Design the frame round a spray tank's filler that carries the lid. Measure from the middle of the neck's top face, x toward the catch.

- Neck: HDPE, 144 × 264 mm, corner radius 30 mm, its top edge rounded to 6 mm. The joint must be tight and permanent.
- A filler basket of 115 × 235 mm hangs through the frame by a rim of 124 × 244 mm.
- Seal: foam ring, 146 × 266 mm outside, 9 mm wide, 5 mm thick. The closed lid's rib stands at z = 5.3 and should squeeze it by a third.
- Lid hinges: centred at y = ±70 on knurled 3 mm pins, 40 mm long, at x = −86, z = 4. The lid's ears fill 32 mm at each.
- Catch: 31.8 mm wide, on a like pin at x = 88, z = −0.5.
- Pesticide, sun and daily use. Volume: 250 a year.

A tight, permanent joint to an HDPE neck means a weld, so the collar has to be HDPE too. Ears, groove and skirt in one piece suit injection moulding, on a core shaped like the neck.

The collar is a flat frame, 3 mm thick, with a skirt that reaches 5 mm down round the neck. At its lower end, where the neck's rounded edge is almost upright, the skirt has 0.4 mm of play to each side and centres the collar for welding. The opening is 116 × 236 mm, so the basket hangs by its rim.

For a third of squeeze the 5 mm foam must shrink to 3.3 mm under the rib at 5.3 mm. That puts its floor at 2 mm: a groove 1 mm deep. The groove is 8.4 mm wide for a 9 mm ring, which stays in by its own spring.

Six ears, 3.5 mm thick, stand in pairs round the two hinges and the catch, about 0.3 mm clear of them. Their holes are drilled to 2.95 mm, so that the knurled pins bite.

CAD program (build123d, mm):

```python
"""Collar."""

import math
from collections import namedtuple
from functools import cache
from build123d import *

BOTH = (1, -1)
DRILL_POINT = 118
Hole = namedtuple("Hole", "at along d depth tap thread pitch ream sink", defaults=(0, 0, 0, 0, 0))


def tan(degrees):
    return math.tan(math.radians(degrees))


def drilled(d, at, along, depth, sink=0):
    return Hole(Vector(at), Vector(along), d, depth, sink=sink)


def symmetric(half):
    """An outline that is mirrored about x, from the half that has y above zero."""
    return [*half, *((p[0], -p[1], *p[2:]) for p in reversed(half))]


NECK = (144, 264, 30)
FILL_OPENING = (116, 236, 18)
COLLAR, COLLAR_SKIRT, COLLAR_TOP = (150, 270, 33), -5, 3
LID_Z = (4, 17)
LID_SEAL = (146, 266, 31)
LID_SEAL_WIDTH = 9
LID_SEAL_THICK = 5
LID_GROOVE_Z = 2
LID_HINGE, LID_HINGES_Y, EAR_THICK, EAR_RADIUS = (-86, LID_Z[0]), (-70, 70), 3.5, 4.5
COLLAR_EAR_Y = 18
CATCH_PIVOT = (88, -0.5)
COLLAR_EARS = [(*LID_HINGE, y + s * COLLAR_EAR_Y, s) for y in LID_HINGES_Y for s in BOTH] + [(*CATCH_PIVOT, s * COLLAR_EAR_Y, s) for s in BOTH]
COLLAR_HOLES = [drilled(2.95, (x, y + s * 2.5, z), (0, -s, 0), 5.5) for x, z, y, s in COLLAR_EARS]


def drill(holes):
    """Cuts holes as the drill, tap, reamer and countersink leave them."""
    tools = []
    for h in holes:
        mouth = h.tap or h.ream or h.d
        start = [(0, 0), (h.sink, 0), (mouth, (h.sink - mouth) / 2)] if h.sink else [(0, 0), (mouth, 0)]
        step = [(mouth, h.thread or h.depth - 1), (h.d, h.thread or h.depth - 1)] if mouth != h.d else []
        profile = [*start, *step, (h.d, h.depth), (0, h.depth + h.d / 2 / tan(DRILL_POINT / 2))]
        section = Face(Wire.make_polygon([(d / 2, 0, z) for d, z in profile]))
        tools.append(Plane(h.at, z_dir=h.along) * Solid.revolve(section, 360, Axis.Z))
    add(tools, mode=Mode.SUBTRACT)


def block(x, y, z, corner=0, mode=Mode.ADD):
    """A box between limits, with its upright corners rounded."""
    with BuildSketch() as plan:
        with Locations((sum(x) / 2, sum(y) / 2)):
            RectangleRounded(x[1] - x[0], y[1] - y[0], corner) if corner else Rectangle(x[1] - x[0], y[1] - y[0])
    extrude(Pos(0, 0, z[0]) * plan.sketch, amount=z[1] - z[0], mode=mode)


def about(half):
    return -half, half


def rounded(points, radius):
    """A polygon with rounded corners; a third figure gives a corner a radius of its own."""
    with BuildSketch() as outline:
        Polygon(*[p[:2] for p in points], align=None)
        for p in points:
            if size := p[2] if len(p) > 2 else radius:
                fillet(outline.vertices().sort_by_distance((*p[:2], 0))[0], size)
    return outline.face() if outline.face().normal_at().Z > 0 else -outline.face()


def drafted(face, depth, draft, mode=Mode.ADD):
    """Extrudes a face both ways from the parting line, with draft."""
    extrude(face, amount=depth, taper=draft, mode=mode)
    extrude(face, amount=-depth, taper=draft, mode=mode)


def drafted_pad(length, width, corner, low, high, draft, mode=Mode.ADD, at=(0, 0)):
    """A round-cornered pad that has its sizes at low, and narrows toward high."""
    less = abs(high - low) * tan(draft)
    with BuildSketch() as foot:
        RectangleRounded(length, width, corner)
    with BuildSketch() as top:
        RectangleRounded(length - 2 * less, width - 2 * less, corner - less)
    loft([Pos(*at, low) * foot.face(), Pos(*at, high) * top.face()], ruled=True, mode=mode)


def ear(x, z, y, web, parting):
    """A hinge ear at y: a round end about (x, z) and its web, with draft from the parting."""
    with BuildSketch() as side:
        with Locations((x, z)):
            Circle(EAR_RADIUS)
        add(rounded(web, 0))
    with BuildPart() as lobe:
        drafted(Pos(x, y, parting) * rounded(symmetric([(20, EAR_THICK / 2), (-20, EAR_THICK / 2)]), 0), 16, 0.7)
        extrude(Plane.XZ.offset(-y) * side.face(), amount=EAR_THICK, both=True, mode=Mode.INTERSECT)
    return lobe.part


@cache
def collar_room():
    with BuildPart() as room:
        drafted_pad(NECK[0] + 0.6, NECK[1] + 0.6, NECK[2] + 0.3, COLLAR_SKIRT, 0, 1)
        block(about(FILL_OPENING[0] / 2), about(FILL_OPENING[1] / 2), (0, COLLAR_TOP), FILL_OPENING[2])
    return room.part


def seal_outline(grip=0):
    length, width, corner = LID_SEAL
    with BuildSketch() as outline:
        for inset, mode in ((grip, Mode.ADD), (LID_SEAL_WIDTH - grip, Mode.SUBTRACT)):
            RectangleRounded(length - 2 * inset, width - 2 * inset, corner - inset, mode=mode)
    return outline.face()


@cache
def collar_moulding():
    with BuildPart() as collar:
        drafted_pad(*COLLAR, COLLAR_SKIRT, COLLAR_TOP, 1)
        for x, z, y, side in COLLAR_EARS:
            root, tip = math.copysign(COLLAR[0] / 2 - 1, x), x + math.copysign(EAR_RADIUS, x)
            add(ear(x, z, y, [(root, COLLAR_SKIRT), (tip + math.copysign(0.2, x), COLLAR_SKIRT), (tip, z), (x, z), (x, COLLAR_TOP), (root, COLLAR_TOP)], COLLAR_SKIRT))
        extrude(Pos(0, 0, LID_GROOVE_Z) * seal_outline(0.3), amount=LID_SEAL_THICK, mode=Mode.SUBTRACT)
        add(collar_room(), mode=Mode.SUBTRACT)
    return collar.part


@cache
def make_collar():
    with BuildPart() as collar:
        add(collar_moulding())
        drill(COLLAR_HOLES)
    return collar.part


result = make_collar()
```
